An oven door is folded from 1.5 mm mild steel, too thin to hold its hinge pins. A solid anchor is needed inside the door at each end of the hinge axis. Sizes run from that axis and from the inner face of the door's end flange.

- The flange has an 8.5 mm hole on the axis.
- Free space inside the door: 9.5 mm to the front sheet, 12.5 mm to the side sheet, 24.5 mm to the rear return.
- The pin has a shank of 7.94 mm, which ends in a shoulder 8 mm inside the flange. Beyond it is an M6 thread, 10 mm long.
- The pin must stay fixed in the door and come out for service.
- Worst load, from a hard shove on the open door: 640 N across the pin, acting 5 mm outside the flange's inner face.
- 2,400 a year: two per door, one design for top and bottom.

The anchor has to hold a pin that is pushed sideways, 5 mm outside it. The moment is 640 x 5 = 3,200 N·mm. On the core of an M6 thread, 4.77 mm, that would be about 300 MPa. So the block first has a plain socket, 8 mm in diameter and 8 mm deep, for the pin's thick shank. The socket takes the moment as a pair of forces, about 1,040 N at its mouth and 400 N at its floor, and the thread only holds the pin in.

Behind the socket the M6 thread runs through the remaining 12 mm, enough for the pin's 10 mm, and the tap has no blind end.

The block is milled from S235 bar, which welds readily to the door's mild steel. It is 15 mm wide and 20 mm high, and reaches 7.5 mm to the front and 20 mm to the rear of the axis. The long side spreads the pull over more of the thin flange. Gaps of 2 to 5 mm to the door's other sheets keep it off their bends.

The part in CadQuery (millimetres):

```python
"""Hinge block."""

import cadquery as cq

HINGE_PIN = 8
HINGE_BLOCK_H = 20
HINGE_SOCKET = 8
HINGE_BLOCK_XS, HINGE_BLOCK_W = (-7.5, 20), 15  # from the axis toward the cabinet

result = (
    cq.Workplane("XY", origin=(HINGE_BLOCK_XS[0], 0, 0))
    .box(HINGE_BLOCK_XS[1] - HINGE_BLOCK_XS[0], HINGE_BLOCK_W, HINGE_BLOCK_H, centered=(False, True, False))
    .faces("<Z")
    .workplane(origin=(0, 0, 0))
    .cboreHole(6, HINGE_PIN, HINGE_SOCKET)  # M6; the socket takes the pin's shank, and spares the thread the bending
)
```
